Between a drone's frame and each landing-leg bracket there is a gap of 54.3 mm, and this part fills it. Datum: the middle of the frame's flat underside at that leg. Two M4 screws, 5 mm either side of the datum across the aircraft, run from the bracket up through the gap into the frame and pull all three together.

On the way the part passes the plastic belly, 45 mm down, through a window 24 x 14 mm with R3 corners, its long side across the aircraft. The remaining gap is filled with sealant.

In the worst landing, one side first, the leg pushes up with 1,070 N, or pulls down with 610 N on the other side. The leg's axis lies 14 mm fore or aft of the screws. The lower end is out in rain and mud. 600 a year.

The screws take the pull, so the post only has to stand between two flat faces and resist their clamping and the push with its offset. A length of 6061-T6 box tube does that: 20 x 10 mm with a 1.5 mm wall, sawn square to 54.34 mm, tumbled and anodised.

The 17 x 7 mm inside clears both M4 screws by 1.5 mm, so no hole has to be drilled. The outside leaves 2 mm all round in the belly's window for sealant.

The push of 1,070 N over 81 mm² is 13 MPa. Its 14 mm offset adds 15 N m on a section of 236 mm³, or 63 MPa. The tube's ends can press but not pull, so the screws must keep them shut with at least 63 - 13 = 50 MPa, or 4.1 kN between them. Tightened to 3 kN each, they add 74 MPa. Together that is 150 MPa, just under two thirds of the 240 MPa at which 6061-T6 yields. A solid bar would carry more than is needed at about twice the mass, and would need two deep holes.

The model, in build123d:

```python
"""Leg post. A spacer of box tube. The bracket's two screws pass up through it into the frame.
The origin is the middle of the lower end, 54.34 below the datum; x runs across the aircraft and z up."""

from build123d import *

ARM_Z = 488
PLATE_T = 2
SADDLE_H = 28
DECK_Z = SADDLE_H + PLATE_T
BEARER_T = 5
LEG_POST_W = 20
LEG_POST_T = 10
LEG_POST_WALL = 1.5
BEARER_Z = -DECK_Z - BEARER_T
SKID_X = 383
FOOT_D = 32
SKID_Z = FOOT_D / 2
LEG_R = 345
TEE_H = 36
CLAMP_LEAN = 11
CLAMP_SEAT = 8
FOOT = (Align.CENTER, Align.CENTER, Align.MIN)


def polar(radius, angle, across=0.0):
    """The point so far out along that bearing, and so far to its left."""
    return Vector(radius, across).rotate(Axis.Z, angle)


ARC_CENTRE = Vector(SKID_X - LEG_R, SKID_Z + TEE_H - ARM_Z)  # of a leg, as (x, z) in the body
CLAMP_AT = ARC_CENTRE + polar(LEG_R, 90 - CLAMP_LEAN)
LEG_POST_Z = CLAMP_AT.Y + CLAMP_SEAT
LEG_POST_L = BEARER_Z - LEG_POST_Z

with BuildPart() as post:
    Box(LEG_POST_W, LEG_POST_T, LEG_POST_L, align=FOOT)
    Box(LEG_POST_W - 2 * LEG_POST_WALL, LEG_POST_T - 2 * LEG_POST_WALL, LEG_POST_L, align=FOOT, mode=Mode.SUBTRACT)

result = post.part
```
